- Tunnel round a robot vacuum's sweeping roller. It follows the floor and leads dirt and air to the bin.
- Datum: x from the centreline, y rearward from the centre, z above the floor; mm.
- Roller: 36 × 144, axis at y 33, z 18.
- Pivot: notches 5.2 wide in two uprights, x ±51.7 to ±54.9, at y 75, z 42. Swing: 5° up, 3° down.
- Stops available: duct underside at z 55 on the centreline; chassis floor at z 15, ahead of y 2.5.
- Bin inlet: 56 × 14, centred at z 42, in the bin's face at y 84. A foam seal 4 thick on that face reaches forward to y 80, and is pressed back to y 81.
- Left end: gear case flange at x 79, two 2.2 screws at 24 from the roller's axis, 42° and 85° above rearward.
- Right end: a bearing cap 12 wide enters from below.
- A floor guard has four 8 wide hooks, at x ±39 in front and ±70.5 behind, catching at z 17.5.
- Only its own weight presses it down. 30,000 a year.

The dirt arrives over 144 mm and must leave through 56. The housing is therefore a tunnel with a funnel behind it, moulded in ABS with 2 mm walls to stay light. The tunnel clears the roller by 1.5 mm.

The funnel narrows from 124 to 56 mm while its floor climbs at 25° to the inlet. It is open on top, so the mould can form it without a core that can't be withdrawn, and a separate lid is welded on.

Two fins at x ±50 carry 4.9 mm pegs close to the mouth. The mouth therefore hardly moves as the housing swings, while the roller rises 3.7 mm or drops 2.2 mm. A block on the tunnel meets the duct at 5° up. Two feet at x ±58 land on the chassis floor at 3° down, when the robot is lifted. Four ledges, 10 mm wide and 1.2 mm proud, take the guard's hooks. A slide forms the end for the gear case.

The part in build123d (millimetres):

```python
"""Roller housing."""

import math
from functools import cache
from build123d import *

SIDES = (1, -1)  # left, right
DRAFT = 0.6  # degrees, on every hidden wall
WALL = 2
PLAY = 0.25  # between mouldings that move or only meet
LEAD = 0.4  # lead-in chamfers
SCREW, SMALL_SCREW = 2.9, 2.2  # ISO 1478 tapping threads
PILOT = {SCREW: 2.5, SMALL_SCREW: 1.9}
BOSS = {SCREW: 6.2, SMALL_SCREW: 5}
FLOOR_Z = 12
FLOOR_T = 3
FLOOR_TOP = FLOOR_Z + FLOOR_T


def sin(angle):
    return math.sin(math.radians(angle))


def cos(angle):
    return math.cos(math.radians(angle))


def tan(angle):
    return math.tan(math.radians(angle))


def polar(length, angle, start=(0, 0)):
    return start[0] + length * cos(angle), start[1] + length * sin(angle)


ROLLER_Y = 33
ROLLER_R = 18
TUNNEL_R, TUNNEL_Z, TUNNEL_END, DRIVE_X = 19.5, 6, -80, 79
CASE_SCREWS = [polar(TUNNEL_R + 4.5, a) for a in (42, 85)]
FLOAT_Y, FLOAT_Z, FLOAT_PEG, FIN_X, FIN_T = 75, 42, 5, 50, 2.4
FLOAT, SINK = 5, 3  # degrees up and down: the roller rises 3.7 and drops 2.2
THROAT_HALF, THROAT_Z, THROAT_H, THROAT_SLOPE, THROAT_Y, MOUTH_Y = 28, 42, 14, 25, 46, 81
FUNNEL_HALF, FUNNEL_Y, FUNNEL_END = 62, 52, 68
HOOK_X, HOOK_W, CATCH_Z, CATCH_OUT = {-1: 39, 1: 70.5}, 10, 17.5, 1.2  # front and rear hooks
CAP_W = 12
OPENING_FRONT = 2.5
REST_X, REST_W, REST_Y = 58, 5, OPENING_FRONT - 3
REST_Z = FLOAT_Z + (FLOOR_TOP - FLOAT_Z + (FLOAT_Y - REST_Y) * sin(SINK)) / cos(SINK)
BLOWER_TOP = 52
FOAM_FITTED = 3
DUCT_Z = BLOWER_TOP + FOAM_FITTED


def rect(x0, x1, y0, y1, r=0):
    with BuildSketch() as s:
        with Locations(((x0 + x1) / 2, (y0 + y1) / 2)):
            RectangleRounded(abs(x1 - x0), abs(y1 - y0), r) if r else Rectangle(abs(x1 - x0), abs(y1 - y0))
    return s.sketch


def discs(d, *places):
    with BuildSketch() as s:
        with Locations(*places or [(0, 0)]):
            Circle(d / 2)
    return s.sketch


def outline(*points):
    anticlockwise = sum(a[0] * b[1] - a[1] * b[0] for a, b in zip(points, points[1:] + points[:1])) > 0
    with BuildSketch() as s:
        Polygon(*(points if anticlockwise else points[::-1]), align=None)
    return s.sketch


def arch(half, foot, centre=(0, 0)):
    """A half circle on drafted legs that run down (foot < 0) or up (foot > 0) from its centre."""
    way, spread = math.copysign(1, foot), half + abs(foot) * tan(DRAFT)
    a, b, c, d, e = [(centre[0] + x, centre[1] + y) for x, y in ((half, 0), (0, -way * half), (-half, 0), (-spread, foot), (spread, foot))]
    with BuildSketch() as s:
        with BuildLine():
            ThreePointArc(a, b, c)
            Polyline(c, d, e, a)
        make_face()
    return s.sketch


CUT, KEEP = Mode.SUBTRACT, Mode.INTERSECT
ALONG_X = Plane.YZ  # sketch (y, z), extrude along +x


def pad(sketch, z0, z1, draft=DRAFT, mode=Mode.ADD):
    """Extrudes a sketch from z0 to z1; it narrows toward z1."""
    way = math.copysign(1, z1 - z0)
    solids = extrude(sketch, abs(z1 - z0), dir=(0, 0, way), mode=Mode.PRIVATE).solids()
    if draft:
        solids = [s.draft([f for f in s.faces() if abs(f.normal_at().Z) < 0.5], Plane((0, 0, 0), z_dir=(0, 0, way)), draft) for s in solids]
    add([s.moved(Pos(0, 0, z0)) for s in solids], mode=mode)


def turned(*profile, mode=Mode.ADD):
    """Revolves a profile of (radius, z) about Z."""
    add(revolve(outline(*profile).moved(Rot(90, 0, 0)), Axis.Z, mode=Mode.PRIVATE), mode=mode)


def peg(d, z0, z1, draft=DRAFT, lead=0.0, mode=Mode.ADD):
    """A round boss, d across at z0, with a lead-in at its tip."""
    r, way = d / 2 - abs(z1 - z0) * tan(draft), math.copysign(1, z1 - z0)
    turned((0, z0), (d / 2, z0), *([(r, z1 - way * lead), (r - lead, z1)] if lead else [(r, z1)]), (0, z1), mode=mode)


def bore(d, z0, z1, draft=0.0, lead=LEAD):
    """A hole from its mouth at z0 to z1."""
    r, way = d / 2 - abs(z1 - z0) * tan(draft), math.copysign(1, z1 - z0)
    turned((0, z0), *([(d / 2 + lead, z0), (d / 2, z0 + way * lead)] if lead else [(d / 2, z0)]), (r, z1), (0, z1), mode=CUT)


def both(*places):
    """Places on the left, and their mirror images on the right."""
    return [(s * p[0], *p[1:]) for s in SIDES for p in places]


def tunnel(more, centre=(ROLLER_Y, ROLLER_R)):
    return arch(TUNNEL_R + more, TUNNEL_Z - ROLLER_R, centre)


CATCHES = [(k * HOOK_X[s], ROLLER_Y + s * (TUNNEL_R + WALL), s) for s in SIDES for k in SIDES]
THROAT_WALL, TUNNEL_REAR = 2.2, ROLLER_Y + TUNNEL_R + WALL


def ramp(y, above=0.0):
    """A point of the throat's sloping floor, or so much above it."""
    return y, THROAT_Z - THROAT_H / 2 + above - (MOUTH_Y - y) * tan(THROAT_SLOPE)


def throat_side(low, high, front=THROAT_Y, rear=MOUTH_Y):
    return outline(ramp(front, low), ramp(rear, low), ramp(rear, high), ramp(front, high))


def throat_plan(more, front, rear):
    """A funnel that gathers the dirt from the roller's whole length."""
    back = more * tan(math.degrees(math.atan2(FUNNEL_HALF - THROAT_HALF, FUNNEL_END - FUNNEL_Y)) / 2)
    side = [(FUNNEL_HALF + more, front), (FUNNEL_HALF + more, FUNNEL_Y + back), (THROAT_HALF + more, FUNNEL_END + back), (THROAT_HALF + more, rear)]
    return outline(*side, *[(-x, y) for x, y in side[::-1]])


def under_throat():
    """The lower edge of the throat and of the fins, from the tunnel's foot to the mouth."""
    return (TUNNEL_REAR + 0.5, TUNNEL_Z), ramp(TUNNEL_REAR + 0.7, -THROAT_WALL), ramp(MOUTH_Y, -THROAT_WALL)


@cache
def throat_room():
    """The open channel, and the seat of its lid."""
    with BuildPart() as p:
        for more, floor in ((0, 0), (THROAT_WALL + PLAY, THROAT_H)):
            with BuildPart():
                pad(throat_plan(more + 0.4, THROAT_Y - 0.35, MOUTH_Y + 5), 60, 10)
                with Locations(ALONG_X):
                    pad(throat_side(floor, 50, ROLLER_Y, MOUTH_Y + 10), -DRIVE_X, DRIVE_X, 0, KEEP)
    return p.part


def fin_side():
    return outline((ROLLER_Y, TUNNEL_Z), *under_throat()[:2], polar(4.2, -50, (FLOAT_Y, FLOAT_Z)), polar(4.2, 100, (FLOAT_Y, FLOAT_Z)), (ROLLER_Y, ROLLER_R + TUNNEL_R)) + discs(8.5, (FLOAT_Y, FLOAT_Z))


@cache
def tunnel_room():
    """The roller's tunnel, and the slot for its bearing cap."""
    with BuildPart() as p:
        with Locations(ALONG_X):
            pad(tunnel(0), TUNNEL_END - 4, DRIVE_X + 1, 0)
        pad(rect(TUNNEL_END - 0.2, 100, 0, 70), TUNNEL_Z, 60, mode=KEEP)
        with Locations(ALONG_X):
            pad(arch(CAP_W / 2 + 0.1, TUNNEL_Z - ROLLER_R, (ROLLER_Y, ROLLER_R)), TUNNEL_END - 4, TUNNEL_END + 1, 0)
    return p.part


@cache
def make_roller_housing():
    """It rides on the floor, and swings about the pegs at the throat's mouth; the gear case is screwed to its left end."""
    with BuildPart() as p:
        with Locations(ALONG_X):
            pad(tunnel(WALL), TUNNEL_END - 4, DRIVE_X, 0)
        pad(rect(TUNNEL_END - WALL - 0.2, 100, 0, 70), TUNNEL_Z, 60, mode=KEEP)
        with BuildPart():
            pad(throat_plan(2.6, THROAT_Y, MOUTH_Y + 0.3), TUNNEL_Z, 60)
            with Locations(ALONG_X):
                pad(outline((ROLLER_Y, TUNNEL_Z), *under_throat()[:2], ramp(MOUTH_Y + 2, -THROAT_WALL), ramp(MOUTH_Y + 2, THROAT_H), ramp(ROLLER_Y, THROAT_H)), -DRIVE_X, DRIVE_X, 0, KEEP)
        with BuildPart():
            with Locations(*both((FIN_X, 0))):
                pad(rect(-FIN_T / 2 - 0.3, FIN_T / 2 + 0.3, TUNNEL_REAR + 2, MOUTH_Y), TUNNEL_Z, 60)
            with Locations(ALONG_X):
                pad(fin_side(), -60, 60, 0, KEEP)
        for s in SIDES:
            with Locations(ALONG_X.location * Pos(FLOAT_Y, FLOAT_Z)):
                peg(FLOAT_PEG - 0.1, s * FIN_X, s * (FIN_X + 6), 0, lead=LEAD)
        for x, y, s in CATCHES:
            pad(rect(x - HOOK_W / 2, x + HOOK_W / 2, y - s, y + s * CATCH_OUT), TUNNEL_Z, CATCH_Z)
        with Locations(*both((REST_X, 0))):
            pad(rect(-REST_W / 2, REST_W / 2, REST_Y, ROLLER_Y - TUNNEL_R), REST_Z, REST_Z + 2.4)  # lower stops, for when the robot is lifted
            pad(rect(-REST_W / 2, REST_W / 2, ROLLER_Y - TUNNEL_R - WALL - 0.3, ROLLER_Y - TUNNEL_R), REST_Z, TUNNEL_Z)
        with BuildPart():
            with Locations(on_roller()):
                for place in CASE_SCREWS:
                    pad(arch(BOSS[SMALL_SCREW] / 2, -11, place), 0, -11, 0)
            pad(rect(DRIVE_X - 10.4, 100, 0, 70), TUNNEL_Z, 60, mode=KEEP)
        with Locations(*[on_roller(place) for place in CASE_SCREWS]):
            bore(PILOT[SMALL_SCREW], 0, -8.5, DRAFT, 0.3)
        pad(rect(-1, 1, ROLLER_Y - 3, ROLLER_Y + 3), ROLLER_R + TUNNEL_R, FLOAT_Z + (DUCT_Z - FLOAT_Z - (FLOAT_Y - ROLLER_Y + 3) * sin(FLOAT)) / cos(FLOAT))  # upper stop
        add([tunnel_room(), throat_room()], mode=CUT)
    return p.part


def across(x, y, z, turn=0, way=1):
    """Z along way * x; X stands turned from the rear toward the top."""
    return Location(Plane((x, y, z), x_dir=(0, cos(turn), sin(turn)), z_dir=(way, 0, 0)))


def on_roller(place=(0, 0), z=0, turn=0):
    return across(DRIVE_X + z, ROLLER_Y + place[0], ROLLER_R + place[1], turn)


result = make_roller_housing()
```
